The underside of a lifter's chassis needs a removable closure that also carries two vacuum tanks of 0.5 kg each. Measure backward from the rails' front ends and sideways from the centreline. The rails' undersides lie from 100 to 150 mm either side, with M6 threads at 52, 382 and 702 mm back, 125 mm out. The open foot of a mast, 90 mm wide, lies flush with them from 759 to 925 mm back and should be closed too. The tanks stand on top, with M5 threads in their feet at 137 and 317 mm back, 20 mm either side. Two vacuum switches are adjusted from below, the left one at 76 mm back and the right one at 378 mm back, 70 mm either side. The floor is 85 mm beneath the rails. Indoor dust and splashes; 150 a year.

The load is about 1 kg of tanks plus the sheet itself, so stiffness for handling matters more than strength. I use 3 mm DC01, laser-cut flat and powder-coated, at about 5.4 kg.

The main field is 284 mm wide. It covers most of each rail's underside but stops 8 mm short of the outer faces, so no edge stands out. At the rear it narrows to a 90 mm tongue, which closes the mast's foot without a separate cap.

Six 6.6 mm holes take M6 screws from below into the rails. Four 5.5 mm holes hold the tanks, so tanks and plate go in and come out as one unit. Two 12 mm holes let a screwdriver reach the vacuum switches with the plate in place. The left one lies 76 mm back and the right one 378 mm, each 70 mm from the centreline, because the right tank lies end for end. A mirrored pair, both 76 mm back, would miss the right switch by 302 mm.

A flat sheet takes only 3 mm of the ground clearance, plus the screw heads, and it needs no bending.

The part in build123d (millimetres):

```python
"""Floor plate. X points forward, y to the left and z up; x = 0 lies 58 mm ahead of the rails' front ends, and the top face, at z = 3, bears on the rails."""

from math import cos, radians, sin, tan
from build123d import *

CUT = Mode.SUBTRACT
SIDES = (-1, 1)  # right, left
CLEAR = {3: 3.4, 4: 4.5, 5: 5.5, 6: 6.6, 8: 9, 10: 11, 12: 13.5}  # ISO 273 clearance holes
RAIL_W = 50
RAIL_H = 100
RAIL_OUT = 150
RAIL_Z = 135
RAIL_FRONT = -58
RAIL_LOW = RAIL_Z - RAIL_H / 2
RAIL_Y = RAIL_OUT - RAIL_W / 2
FLOOR_T, FLOOR_SCREWS = 3, (-760, -440, -110)
PIVOT = (-1161, 1060)
MAST_LEAN = 15
MAST_D = 160
MAST_W = 90
TANK_X, TANK_L, TANK_D, TANK_Y, TANK_FEET = -285, 240, 70, 62, (-90, 90)


def on_mast(a, z):
    """Side-view place of the point a in front of the mast's centre line, at height z."""
    return PIVOT[0] + a / cos(radians(MAST_LEAN)) + (PIVOT[1] - z) * tan(radians(MAST_LEAN)), z


def cornered(corners):
    """A face through corners (x, y) or (x, y, radius)."""
    points, runs = [Vector(c[0], c[1]) for c in corners], []
    for k, (corner, p) in enumerate(zip(corners, points)):
        a, b = (points[k - 1] - p).normalized(), (points[(k + 1) % len(points)] - p).normalized()
        r, half = corner[2] if len(corner) > 2 else 0, radians(a.get_angle(b)) / 2
        runs.append((p + a * (r / tan(half)), p + (a + b).normalized() * (r / sin(half) - r), p + b * (r / tan(half))) if r else (p,))
    return joined(runs)


def joined(runs):
    """A face from points and three-point arcs, with straight lines between them."""
    runs, edges = [[Vector(*p) for p in run] for run in runs], []
    for run, after in zip(runs, runs[1:] + runs[:1]):
        if len(run) == 3:
            edges.append(Edge.make_three_point_arc(*run))
        if (run[-1] - after[0]).length > 1e-5:
            edges.append(Edge.make_line(run[-1], after[0]))
    face = Face(Wire(edges))
    return face if face.normal_at().Z > 0 else -face


def holes(d, *places):
    with Locations(*places):
        Circle(d / 2, mode=CUT)


TANK_SCREWS = [(TANK_X + x, side * (TANK_Y - TANK_D / 2 - 7)) for side in SIDES for x in TANK_FEET]

heel, half, neck = on_mast(-MAST_D / 2, RAIL_LOW)[0], RAIL_OUT - 8, on_mast(MAST_D / 2, RAIL_LOW)[0]
right = [(heel, -MAST_W / 2, 8), (neck, -MAST_W / 2, 5), (neck, -half, 5), (RAIL_FRONT, -half, 5)]
with BuildPart() as floor:
    with BuildSketch():
        add(cornered(right + [(x, -y, r) for x, y, r in right[::-1]]))
        holes(CLEAR[6], *((x, side * RAIL_Y) for x in FLOOR_SCREWS for side in SIDES))
        holes(CLEAR[5], *TANK_SCREWS)
        holes(12, *((TANK_X + side * (TANK_L / 2 + 31), side * (TANK_Y + 8)) for side in SIDES))  # to set the vacuum switches; the right tank lies end for end
    extrude(amount=FLOOR_T)

result = floor.part
```
